A load carrier's deck rides on two hinged frames. The lower one has two of these side pieces, which join its rear hinge, a cross tube that takes the cylinders, and the pin of the upper frame.

Datum: rear hinge axis; x forward, z up, frame lowered.

- Hinge tube, 75 mm across, at (0, 0).
- Cross tube, 101.6 mm across, at (530, -50).
- Upper frame's pin, 40 mm, at (520, 95). Its keeper takes two M8 screws 29 mm below the pin's axis, 48 mm apart.
- A 38 mm passage at (423.5, 24.6) lets a reamer reach the cylinder lugs.
- A plate of the upper frame stands at x = -45.
- Across: free between 133 and 158 mm from the middle, except at the pin, where the upper frame's hinge tube reaches 139; inner face at 140.
- Loads on one piece: 33 kN upward at the hinge, 75 kN at the pin.
- 240 a year, outdoors.

The hinge force bends this piece more and more toward the cross tube, so it should deepen that way. I wrap one outline round three circles: 55 mm radius at the hinge, 65 at the cross tube, 50 at the pin. Laser cutting gives that taper for nothing.

In 15 mm S355 the depth just behind the cross tube is 244 mm: 33 kN x 465 mm / (15 x 244² / 6) = 103 MPa. The pin's bearing pressure is 75 kN / (40 x 15) = 125 MPa.

Both tubes pass through holes with 0.3 mm of play and are welded in. The rear is cut off 25 mm behind the hinge axis, which opens the hole into a hook and leaves 20 mm to the upper frame's plate. The pin hole is reamed in line across the pair after welding. The keeper's threads are in every piece, so there are no hands.

CAD program (CadQuery, mm):

```python
"""Lift arm. The rear hinge's axis is at x = -95, z = 465; y = 0 is the middle of the plate's thickness."""

import math
import cadquery as cq

SIDES = (-1, 1)
LIFT = (-95, 465)
PITCH = (425, 560)
LIFT_TUBE = (435, 415)
CROSS_TUBE_D = 101.6
ARM_T = 15
HINGE_TUBE_D = 75
PIN_D = 40
KEEPER, KEEPER_SUNK, KEEPER_SCREWS = (30, 76, 8), 6, 48
KEEPER_X = PIN_D / 2 - KEEPER_SUNK + KEEPER[0] / 2
LUG_REACH = 130
REAMER_HOLE = 38  # in line with each cylinder pin, through the plates beside its lugs
LIFT_LUG_TURN = 145


def toward(start, length, angle):
    return (start[0] + length * math.cos(math.radians(angle)), start[1] + length * math.sin(math.radians(angle)))


def wraps(wheels):
    """The angles at which a taut band meets and leaves each wheel (u, v, radius), listed anticlockwise."""
    leave = [math.degrees(math.atan2(b[1] - a[1], b[0] - a[0]) - math.acos((a[2] - b[2]) / math.dist(a[:2], b[:2]))) for a, b in zip(wheels, wheels[1:] + wheels[:1])]
    return [(leave[k - 1], leave[k - 1] + (leave[k] - leave[k - 1]) % 360) for k in range(len(wheels))]


def hull(plane, wheels):
    """The outline of that band."""
    outline = cq.Workplane(plane)
    for k, (w, (a, b)) in enumerate(zip(wheels, wraps(wheels))):
        start, middle, end = [toward(w, w[2], angle) for angle in (a, (a + b) / 2, b)]
        outline = outline.lineTo(*start) if k else outline.moveTo(*start)
        outline = outline.threePointArc(middle, end)
    return outline.close()


def keeper_holes(pin, angle):
    return [toward(toward(pin, KEEPER_X, angle), s * KEEPER_SCREWS / 2, angle + 90) for s in SIDES]


LIFT_EYE = toward(LIFT_TUBE, LUG_REACH, LIFT_LUG_TURN)

arm = (
    hull("XZ", [(*LIFT, 55), (*LIFT_TUBE, 65), (*PITCH, 50)])
    .pushPoints([LIFT]).circle((HINGE_TUBE_D + 0.3) / 2)
    .pushPoints([LIFT_TUBE]).circle((CROSS_TUBE_D + 0.3) / 2)
    .pushPoints([PITCH]).circle(PIN_D / 2)
    .pushPoints(keeper_holes(PITCH, -90)).circle(8 / 2)
    .pushPoints([LIFT_EYE]).circle(REAMER_HOLE / 2)
    .extrude(ARM_T / 2, both=True)
)

# its open end gives way to the upper frame's plate
open_end = cq.Workplane("XY").box(100, 2 * ARM_T, 200).translate((LIFT[0] - 25 - 50, 0, LIFT[1]))

result = arm.cut(open_end)
```
